This upright plate joins a glass lifter's hook to its tilting head. Positions are (distance from glass, height above hub), in mm.
- Head hinge: bush of 23 outside diameter at (201.5, 86). The head's flat face stands at 180.5 and swings about this hinge. Load: up to 10 kN down when lifting. Upright and empty, a stop on the head pushes the glass-side edge with 9.8 kN at heights 142 to 172, and the hinge pulls back.
- Square cross tube, 50.8 with 8 corners, through (225, 954).
- Shackle bolt, 22.2, at (135, 1080), (215, 1080) or (295, 1066). Jaw from 29.5.
- A 9.53 lug plate stands parallel, 9 away, on spacers with 14 spigots at (222, 1022) and (295, 1018).
- Handle: M8 screws at (212, 298) and (225, 222).
- Valve box: M5 screws at 235, heights 513, 642 and 771.
- Above 1,000, arms pass up to 98.5 from the glass.
- Indoors; 60 a year.

Everything this plate meets lies in one plane, so it is a single laser-cut profile in 9.53 mm S355. With the second lug plate and the 9 mm gap it makes 28.1 mm, which enters the 29.5 mm jaw.

The leg is 60 mm wide and centred 225 mm from the glass. At the stop it is 50 mm wide and sees 9,800 x 71 / 4,000 = 174 MPa, half of yield.

Below height 230 the leg sweeps toward the glass to reach the hinge. Its foot has a 20 mm radius, which leaves 1 mm to the head's face as that swings. The lug's back edge stops 107 mm from the glass, clear of the passing arms.

The window takes the cross tube with 0.2 mm of play, for welding all round. Handle and box screws are tapped straight into the plate. The bush seat is reamed after welding, in line with the opposite leg.

The part in FreeCAD (millimetres):

```python
"""Left mast plate, drawn lying flat: x is the distance from the glass, y the height above the hub (Z in the names below), z the thickness."""

import math
import FreeCAD as App
import Part
from FreeCAD import Vector

T10 = 9.53
TAB_PLAY = 0.2
HINGE_BUSH_D = 23
PLATE_DEPTH = 171
PLATE_FRONT = PLATE_DEPTH + T10
MAST_DEPTH = 225
MAST_PLATE_W = 60
MAST_BACK = MAST_DEPTH - MAST_PLATE_W / 2
HEAD_Z, HEAD_W = 954, 76
FOOT_R, KNEE_Z = 20, 230  # the legs sweep back below the knee, to keep the hinge near the glass
HINGE_Z = 86
HINGE = (PLATE_FRONT + FOOT_R + 1, HINGE_Z)
HEAD_TUBE = 50.8
HEAD_CORNER = 8
LUG_PIN, LUG_BOTTOM, LUG_TOP, LUG_BACK, LUG_FRONT = (215, 1080), 912, 1106, 107, 335  # its back clears the end arms when they turn in line
LUG_HOLES = [(135, LUG_PIN[1]), LUG_PIN, (295, 1066)]  # for a full load upright, for the empty lifter, for a full load flat
LUG_SPACERS = [(222, 1022), (295, 1018)]
LUG_SPIGOT = 14
LUG_HOLE = 23
BOX_Z = 642
BOX_SCREW_ZS = [BOX_Z + k * 129 for k in (-1, 0, 1)]
BOX_SCREW_DEPTH = 235
HANDLE_SCREWS = [(MAST_DEPTH - 13, 298), (MAST_DEPTH, 222)]


def polar(radius, angle):
    return radius * math.cos(math.radians(angle)), radius * math.sin(math.radians(angle))


def holes(d, *centres):
    return [Part.makeCylinder(d / 2, T10 + 2, Vector(x, y, -1)) for x, y in centres]


def corners_at(solid, *places):
    """The upright edges that stand at these places."""
    middles = [Vector(x, y, T10 / 2) for x, y in places]
    return [e for e in solid.Edges if any(e.CenterOfMass.distanceToPoint(m) < 0.01 for m in middles)]


def tangent(origin, centre, radius, side):
    """Where a line from origin touches a circle, on its left (1) or right (-1)."""
    towards = math.degrees(math.atan2(origin[1] - centre[1], origin[0] - centre[0]))
    x, y = polar(radius, towards - side * math.degrees(math.acos(radius / math.dist(origin, centre))))
    return centre[0] + x, centre[1] + y


def mast_leg():
    """What both mast plates share: the leg, its round foot and the head round the tube."""
    neck = LUG_BOTTOM - 30
    half = [(MAST_PLATE_W / 2, KNEE_Z), (MAST_PLATE_W / 2, neck), (HEAD_W / 2, LUG_BOTTOM), (HEAD_W / 2, HEAD_Z + HEAD_W / 2)]
    a = tangent((MAST_BACK + MAST_PLATE_W, KNEE_Z), HINGE, FOOT_R, 1)
    b = tangent((MAST_BACK, KNEE_Z), HINGE, FOOT_R, -1)
    points = [a, *[(MAST_DEPTH + w, z) for w, z in half], *[(MAST_DEPTH - w, z) for w, z in half[::-1]], b]
    points = [Vector(x, y, 0) for x, y in points]
    nose = Part.Arc(points[-1], Vector(HINGE[0], HINGE[1] - FOOT_R, 0), points[0]).toShape()
    outline = Part.Wire(Part.makePolygon(points).Edges + [nose])
    leg = Part.Face(outline).extrude(Vector(0, 0, T10))
    return leg.cut(
        holes(HINGE_BUSH_D, HINGE)
        + holes(8, *HANDLE_SCREWS)
        + holes(5, *[(BOX_SCREW_DEPTH, z) for z in BOX_SCREW_ZS])
    )


def head_window():
    side = HEAD_TUBE + TAB_PLAY
    window = Part.makeBox(side, side, T10 + 2, Vector(MAST_DEPTH - side / 2, HEAD_Z - side / 2, -1))
    return window.makeFillet(HEAD_CORNER, [e for e in window.Edges if e.BoundBox.ZLength > T10])


def lug():
    """Three holes for the shackle, each the nearest of them to the centre of gravity in one kind of work."""
    back, front = MAST_DEPTH - HEAD_W / 2, MAST_DEPTH + HEAD_W / 2
    crown = [(LUG_FRONT, HEAD_Z + 50), (LUG_FRONT, LUG_PIN[1] + 8), (front, LUG_TOP), (LUG_BACK, LUG_TOP), (LUG_BACK, LUG_PIN[1] - 25)]
    points = [(back, LUG_BOTTOM), (front, LUG_BOTTOM), *crown, (back, HEAD_Z + HEAD_W / 2), (back, LUG_BOTTOM)]
    outline = Part.makePolygon([Vector(x, y, 0) for x, y in points])
    solid = Part.Face(outline).extrude(Vector(0, 0, T10))
    solid = solid.makeFillet(20, corners_at(solid, *crown))
    return solid.cut(holes(LUG_HOLE, *LUG_HOLES) + holes(LUG_SPIGOT + TAB_PLAY, *LUG_SPACERS))


plate = mast_leg().fuse(lug()).removeSplitter()
plate = plate.cut(head_window())

result = plate
Part.show(result)
```
